A quadcopter needs a lower deck that also shares out its battery current, 18 A in hover and 55 A at most, to four motor controllers and a 2 A payload; 150 a year, for dry outdoor use. From the deck's centre, x forward, four arms lie on the diagonals, each with M2.5 screws 63 mm out and 14 either side and 2 mm pegs at 66.1 and ±6, and each pulls with up to 104 N. Leg sockets that bend the deck on landing take M2.5 at (±12, ±37.5) and (±12, ±54.5), with 3 mm pegs at (±4, ±37); rail hangers take M2.5 at (±41, ±18.5) and (±41, ±31.5); payload posts take M3 at (54, ±14) and (−58, ±14); a radio 22 mm wide is tied down about (−79, 7), where the 4 mm battery leads also arrive.

One part has to be both structure and conductor, so I make it a circuit board: 1.6 mm FR4, drilled and routed, with plus on the top copper and minus beneath. Each controller then needs only two 2.2 mm solder holes near its own arm.

With copper right up to the holes, a steel screw would join the two faces and short the battery, which has no common fuse. So beside the drilled laminate the program draws the copper of each face, for the board maker. It is cleared in 6 mm circles round the M2.5 holes and 7 mm circles round the M3 holes. The screws' heads are 4.5 and 5.7 mm wide, and one that sits 0.1 mm off centre still clears the copper by at least 0.55 mm. The spare holes are cleared too, since a screw may come to sit there. The copper of the other pole keeps 2 mm back from the rim of each solder hole. As drawn, both coppers still run out to the routed edges, where a burr or a tool could join them, so the board maker must trim them 0.3 mm back from the outline, slots and windows. No hole is plated, so each lead is soldered on its own pole's face. On top, the payload's plus hole has a pad of its own behind a 1.5 mm gap, which only the fuse bridges.

The deck is 118 mm wide, which leaves 3.1 mm of laminate outside the outermost socket screws. Tongues 54 mm wide run out to 94 mm front and rear. The rear one takes the radio, with four slots for its ties, the 3.4 mm battery holes and the payload's 1.2 mm holes. Landings bend the deck, so the payload's 3 A fuse, the board's only component, stays out on this tongue.

Screw holes are 2.7 and 3.2 mm. The arms' peg holes are 2.1 mm, so the pegs place each arm's foot within 0.05 mm, where the screws alone would allow 0.1. They don't aim the arm any closer: the screws, 14 mm off its line, let it turn by 0.1/14 = 0.007 rad, about 1.2 mm at its motor 240 mm out. Two 12 x 20 mm windows and six 3 mm slots open the middle and the front tongue.

The part in FreeCAD (millimetres):

```python
"""Lower plate. The power distribution board: plus on top, minus beneath. The legs bend its deck, so its only part, the payload's fuse, lies on the rear tongue."""

import math
import FreeCAD as App
import Part
from FreeCAD import Vector

SIDES = (1, -1)
CLEAR = {2: 2.2, 2.5: 2.7, 3: 3.2, 4: 4.3}
BOARD_T = 1.6
LOWER_OUTLINE = [(94, 27), (62, 27), (62, 35), (38, 59), (-38, 59), (-62, 35), (-62, 27), (-94, 27)]  # left half
LOWER_CORNER = 2
LOWER_SLOTS = [(76, 0, 28), (76, 17, 28), (76, -17, 28), (0, 0, 32), (0, 8, 24), (0, -8, 24)]  # x, y, length
SLOT_W = 3
TONGUE_HOLES = [(90, s * 23) for s in SIDES]
LOWER_WINDOW_X, LOWER_WINDOW = 34, (12, 20, 3)
ESC_PLUS, ESC_MINUS, ESC_HOLE = (24, 51), (22, 42), 2.2  # solder holes of the front left controller
MAIN_PLUS, MAIN_MINUS, MAIN_HOLE = (-68, -16), (-84.5, -16), 3.4
SPARE_HOLE_AT, SPARE_HOLE, PEG_PLAY = (27, 28), 3.1, 0.1  # spare holes in the deck, as wide as those for the leg sockets' pegs, all unplated; play of an arm's peg in the plate
PAYLOAD_PLUS, PAYLOAD_MINUS, PAYLOAD_HOLE = (-86, 23), (-90.5, 23), 1.2  # solder holes of the payload's pair
ARM_ANGLES = (-45, -135, 135, 45)  # front right, rear right, rear left, front left
ARM_SCREWS = [(63, 14), (63, -14), (35, 0)]  # the first two also hold the lower plate
ARM_PEGS, ARM_PEG = [(66.1, 6), (66.1, -6)], (2, 1.4)  # they locate the foot in the lower plate
TIE_T = 1.1
SOCKET_PEGS = [(4, 37), (-4, 37)]
SOCKET_MIDDLE = 46
SOCKET_SCREWS = [(x, SOCKET_MIDDLE + y) for x in (12, -12) for y in (8.5, -8.5)]
RAIL_Y = 25
HANGER_X = 41
HANGER_SCREW = 6.5
RADIO, RADIO_AT = (40, 22, 10), (-84, 7)
RADIO_TIES, TIE_SLOT = (-72, -86), (4.4, 1.6)  # two ties draw the radio onto its pad, through slots in the plate
RISER_XS = (54, -58)
RISER_SCREW_Y = 14


def both_sides(half):
    """A closed outline from its left half."""
    return [*half, *[(x, -y) for x, y in reversed(half)]]


def turned(points, angle):
    c, s = math.cos(math.radians(angle)), math.sin(math.radians(angle))
    return [(x * c - y * s, x * s + y * c) for x, y in points]


ARM_BOLTS = [p for a in ARM_ANGLES for p in turned(ARM_SCREWS[:2], a)]
HANGER_BOLTS = [(x * HANGER_X, y * RAIL_Y + s * HANGER_SCREW) for y in SIDES for x in SIDES for s in SIDES]
SOCKET_BOLTS = [*SOCKET_SCREWS, *turned(SOCKET_SCREWS, 180)]
ARM_PEG_HOLES = [p for a in ARM_ANGLES for p in turned(ARM_PEGS, a)]
RISER_BOLTS = [(x, s * RISER_SCREW_Y) for x in RISER_XS for s in SIDES]
QUARTERS = [(1, -1), (-1, -1), (-1, 1), (1, 1)]  # in the order of the arms
ESC_PADS = [[(sx * x, sy * y) for x, y in (ESC_PLUS, ESC_MINUS)] for sx, sy in QUARTERS]
DECK_HOLES = [*SOCKET_PEGS, *turned(SOCKET_PEGS, 180), *[(sx * SPARE_HOLE_AT[0], sy * SPARE_HOLE_AT[1]) for sx, sy in QUARTERS]]


def round_corners(solid, radius):
    """Fillet all upright edges of a plate."""
    return solid.makeFillet(radius, [e for e in solid.Edges if e.BoundBox.ZLength > BOARD_T / 2])


def slot(x, y, length, width):
    """A slot along x, through the board, centred on x, y."""
    r = width / 2
    a = length / 2 - r
    edges = [
        Part.LineSegment(Vector(x - a, y - r, 0), Vector(x + a, y - r, 0)),
        Part.Arc(Vector(x + a, y - r, 0), Vector(x + a + r, y, 0), Vector(x + a, y + r, 0)),
        Part.LineSegment(Vector(x + a, y + r, 0), Vector(x - a, y + r, 0)),
        Part.Arc(Vector(x - a, y + r, 0), Vector(x - a - r, y, 0), Vector(x - a, y - r, 0)),
    ]
    return Part.Face(Part.Wire([e.toShape() for e in edges])).extrude(Vector(0, 0, BOARD_T))


points = [Vector(x, y, 0) for x, y in both_sides(LOWER_OUTLINE)]
plate = Part.Face(Part.makePolygon(points + points[:1])).extrude(Vector(0, 0, BOARD_T))
plate = round_corners(plate, LOWER_CORNER)

cuts = [slot(x, y, length, SLOT_W) for x, y, length in LOWER_SLOTS]
for s in SIDES:
    length, width, radius = LOWER_WINDOW
    window = Part.makeBox(length, width, BOARD_T, Vector(s * LOWER_WINDOW_X - length / 2, -width / 2, 0))
    cuts.append(round_corners(window, radius))
cuts += [slot(x, RADIO_AT[1] + s * (RADIO[1] + TIE_T) / 2, *TIE_SLOT) for x in RADIO_TIES for s in SIDES]

for places, d in ((ARM_BOLTS + HANGER_BOLTS + SOCKET_BOLTS, CLEAR[2.5]), (RISER_BOLTS, CLEAR[3]), ([p for pair in ESC_PADS for p in pair], ESC_HOLE),
                  ([MAIN_PLUS, MAIN_MINUS], MAIN_HOLE), ([PAYLOAD_PLUS, PAYLOAD_MINUS], PAYLOAD_HOLE), (ARM_PEG_HOLES, ARM_PEG[0] + PEG_PLAY), (DECK_HOLES, SPARE_HOLE),
                  (TONGUE_HOLES, CLEAR[2])):
    cuts += [Part.makeCylinder(d / 2, BOARD_T, Vector(x, y, 0)) for x, y in places]

result = plate.cut(cuts)
Part.show(result)
```
